This plate closes the front of a welded arm, and a laser head's vertical slide is bolted to it. Coordinates in mm: x across from the slide's middle, y downward from the slide's upper end.

- Slide base: 240 wide, 700 long and 20 thick, with six M8 screws from the front at x = ±108, y = 150, 350 and 550.
- Behind it, two upright plates 8 thick weld on at x = ±42, from y = 136 to 526, and a floor plate 140 wide from y = 526 to 535.5.
- The slide and head weigh 30 kg. The arm accelerates them forward and back at 10 m/s².
- The slide's rails follow this face, so it must be flat once the arm is welded.
- The plate rides at the arm's tip: keep it light.
- Quantity: 60 a year.

At full acceleration the slide pulls with 30 x 10 = 300 N, or 50 N for each of six M8 screws. Flatness matters more than strength.

The plate is laser-cut from 15 mm S235, welded to the arm, and then ground on the front, which takes 0.5 mm. The remaining 14.5 mm gives the M8 threads 1.8 diameters, so there are no nuts to reach behind the arm.

It measures 250 by 460 mm, from y = 120 to 580. That leaves 30 mm beyond the outer screws lengthwise and 17 mm sideways, and reaches past the side plates and the floor, with room for their welds. The slide's ends overhang, as its own base is stiff enough between screws.

A slot 300 mm long and 44 mm wide runs down the middle, between the side plates, where nothing is fixed. It saves about 1.5 kg at the tip.

The model, in build123d:

```python
"""Ram front."""

from build123d import *

GRIND = 0.5  # what a seat loses when it is ground after welding
SLIDE_W = 240
SLIDE_LENGTH = 700
SLIDE_BOLTS = [(x, y) for x in (-108, 108) for y in (150, 350, 550)]
RAM_FRONT_T = 15 - GRIND
CUT = Mode.SUBTRACT


def boss(d, span, points=((0, 0),), plane=Plane.XY, mode=Mode.ADD):
    """Cylinders at points of a plane, over a span along its normal."""
    with Locations(*[plane.location * Pos(x, y, sum(span) / 2) for x, y in points]):
        Cylinder(d / 2, abs(span[1] - span[0]), mode=mode)


def holes(d, span, points=((0, 0),), plane=Plane.XY):
    boss(d, span, points, plane, CUT)


with BuildPart() as front:
    with BuildSketch(), Locations((0, SLIDE_LENGTH / 2)):
        RectangleRounded(SLIDE_W + 10, 460, 8)
        SlotOverall(300, 44, rotation=90, mode=CUT)
    extrude(amount=-RAM_FRONT_T)
    holes(8, (-RAM_FRONT_T, 0), SLIDE_BOLTS)

result = front.part
```
